We need the nose of a towed sound source, six a year. Measure z forward from its rear edge, on the hull's axis.

The hull behind it has an outside radius of 187.5. Inside the rear edge lie four steel band segments, outside radius 181.3, from z = 0 to 16. They are bonded to the dome. Eight M5 cap screws, 45° apart at z = 9, hold these segments to the frame; their 8.5 mm heads must bear on the steel, not on the dome.

A projector with a rim radius of 142.5 reaches to z = 103. Ahead of z = 16, weights and screws reach radius 171, up to z = 46. On the projector's sides two anodes reach radius 165, up to z = 95, and a connector and two valves reach radius 170, up to z = 79. None of them fills that corner: toward the nose the anodes' outer edge lies at radius 162 and z = 90, the connector's at radius 169 and z = 75. The projector's piston moves 0.4 litres of water in and out at 20 Hz, up to 25 litres a second, and that water must pass the dome. Above a few hundred hertz the sound goes through the wall. Tow speed is 15 knots, in seawater.

An open shell without undercuts suits thermoforming: one plug serves six a year, and ASA stands sun and sea. I use a hemisphere of radius 187 on a 22 mm skirt. The skirt widens by 0.5 mm to meet the hull and to release from the plug. The wall is 5 mm. The shell has 2.2 times the area of its own base, so the sheet must start at 11 mm or more.

The projector's rim stays 18 mm clear of the inside, and its connector, which comes nearest, 4.9 mm. Four slots, 184 x 22, are routed round the dome just ahead of the skirt. Together they open 15,800 mm², so 25 litres a second pass at 1.6 m/s. Their rear edges stay 9.5 mm from the screw holes. Those holes are 9 mm, so the screw heads go through to the steel and the plastic is never clamped.

The part in FreeCAD (millimetres):

```python
"""Nose dome. At 20 Hz the water that the piston moves passes the four slots; above a few hundred hertz the sound goes through the wall."""

import FreeCAD as App
import Part
from FreeCAD import Vector
import math

LENGTH = 2030
HULL_R, WALL = 187.5, 5
SEAM_X = 1821
DOME_R, DOME_SCREW_X, DOME_HOLE = 187, 1830, 9
DOME_SKIRT = LENGTH - DOME_R - SEAM_X
DOME_SLOT_Z, DOME_SLOT_W, DOME_SLOT_L = 34, 22, 184

Z_AXIS = Vector(0, 0, 1)


def around(count, r, z, start=0):
    places = []
    for k in range(count):
        angle = math.radians(start + 360 * k / count)
        direction = Vector(math.cos(angle), math.sin(angle), 0)
        places.append((direction * r + Vector(0, 0, z), direction))
    return places


DOME_SCREWS = around(8, HULL_R - 2 * WALL, DOME_SCREW_X - SEAM_X)


def drilled(places, d, depth):
    return [Part.makeCylinder(d / 2, depth, point, direction) for point, direction in places]


def dome_arc(r):
    c = r * math.sqrt(0.5)
    return Part.Arc(Vector(r, 0, DOME_SKIRT), Vector(c, 0, DOME_SKIRT + c), Vector(0, 0, DOME_SKIRT + r)).toShape()


def dome_body():
    inner_r = DOME_R - WALL
    outline = Part.Wire([
        Part.makePolygon([
            Vector(inner_r, 0, DOME_SKIRT),
            Vector(HULL_R - WALL, 0, 0),
            Vector(HULL_R, 0, 0),
            Vector(DOME_R, 0, DOME_SKIRT),
        ]),
        dome_arc(DOME_R),
        Part.makeLine(Vector(0, 0, DOME_SKIRT + DOME_R), Vector(0, 0, DOME_SKIRT + inner_r)),
        dome_arc(inner_r),
    ])
    profile = Part.Face(outline)
    # keeps the seam clear of the slots and screw holes
    profile.rotate(Vector(0, 0, 0), Z_AXIS, 35)
    return profile.revolve(Vector(0, 0, 0), Z_AXIS, 360)


def dome_slot():
    r = DOME_SLOT_W / 2
    x = DOME_SLOT_L / 2 - r
    y = -2 * DOME_R
    low, high = DOME_SLOT_Z - r, DOME_SLOT_Z + r
    outline = Part.Wire([
        Part.makeLine(Vector(-x, y, low), Vector(x, y, low)),
        Part.Arc(Vector(x, y, low), Vector(x + r, y, DOME_SLOT_Z), Vector(x, y, high)).toShape(),
        Part.makeLine(Vector(x, y, high), Vector(-x, y, high)),
        Part.Arc(Vector(-x, y, high), Vector(-x - r, y, DOME_SLOT_Z), Vector(-x, y, low)).toShape(),
    ])
    return Part.Face(outline).extrude(Vector(0, 4 * DOME_R, 0))


dome = dome_body()
for angle in (0, 90):
    dome = dome.cut(dome_slot().rotated(Vector(0, 0, 0), Z_AXIS, angle))
for hole in drilled(DOME_SCREWS, DOME_HOLE, 4 * WALL):
    dome = dome.cut(hole)

result = dome
Part.show(result)
```
